- Filings and oil mist must not get in round the rear of a tilting air motor. This part closes that gap.
- Datum: the motor's pivot point, measured rearward along its axis.
- The motor is 42.95 in diameter. A shoulder on it, 47 across, has its rear face at 46.
- A fixed acetal seat faces forward. It is a hollow sphere of radius 55.7 about the pivot, usable between diameters 50.4 and 63.2.
- The motor tilts 3.5° in every direction, all day. The seal must add next to no force to that.
- No pressure across it.
- 300 a year, fitted from the motor's rear end.

It has to hold on to the motor and touch the seat lightly, so I mould it in NBR, which stands oil, as a hub with one thin lip. The hub's bore is 42, about 1 under the motor, and it grips by stretch alone. It butts against the shoulder, which sets the lip's place.

The lip is 0.8 thick and moulded 56.2 across. Stretching the hub by 0.95 carries the lip out by about 0.8, to 57. Moulded at 57, it would come out at 57.8. The seat would then bend it by 0.7, and at full tilt its edge would reach 34.8° from the axis, past the seat's rim at 34.6°.

On the motor, the lip's flat rear face lies at 48.3, where the sphere at 57 across is at 47.9, so the seat bends it by about 0.4. Because the seat is centred on the pivot, that bend is the same at every tilt and gives no push back to the middle. The lip meets the sphere near 31° from the axis. Swung by 3.5° it still stays on the seat at both edges.

The mould parts at the lip's flat front face, which keeps the flash off the rear edge that wipes the seat.

The model, in CadQuery:

```python
"""Dust seal. Its hub grips the motor, against the casing's shoulder; its lip wipes the seal seat.
Its origin is the flat rear face, 48.3 behind the pivot; Z points forward, toward the pivot."""

import cadquery as cq

EDGE = 0.3
LEAD = 0.5
DUST_LIP_D, DUST_LIP_T, DUST_L, DUST_GRIP = 56.2, 0.8, 2.3, 1  # the lip as moulded; the stretched hub carries it out to 57
MOTOR_D = 43
SHOULDER_D = 47

DUST_SECTION = [
    ((MOTOR_D - DUST_GRIP) / 2, 0),
    (DUST_LIP_D / 2, 0),
    (DUST_LIP_D / 2, DUST_LIP_T),
    (SHOULDER_D / 2 + LEAD, DUST_LIP_T),
    (SHOULDER_D / 2, DUST_LIP_T + LEAD),
    (SHOULDER_D / 2, DUST_L),
    ((MOTOR_D - DUST_GRIP) / 2 + EDGE, DUST_L),
    ((MOTOR_D - DUST_GRIP) / 2, DUST_L - EDGE),
]

seal = cq.Workplane("XZ").polyline(DUST_SECTION).close().revolve(360, (0, 0, 0), (0, 1, 0))

result = seal
```
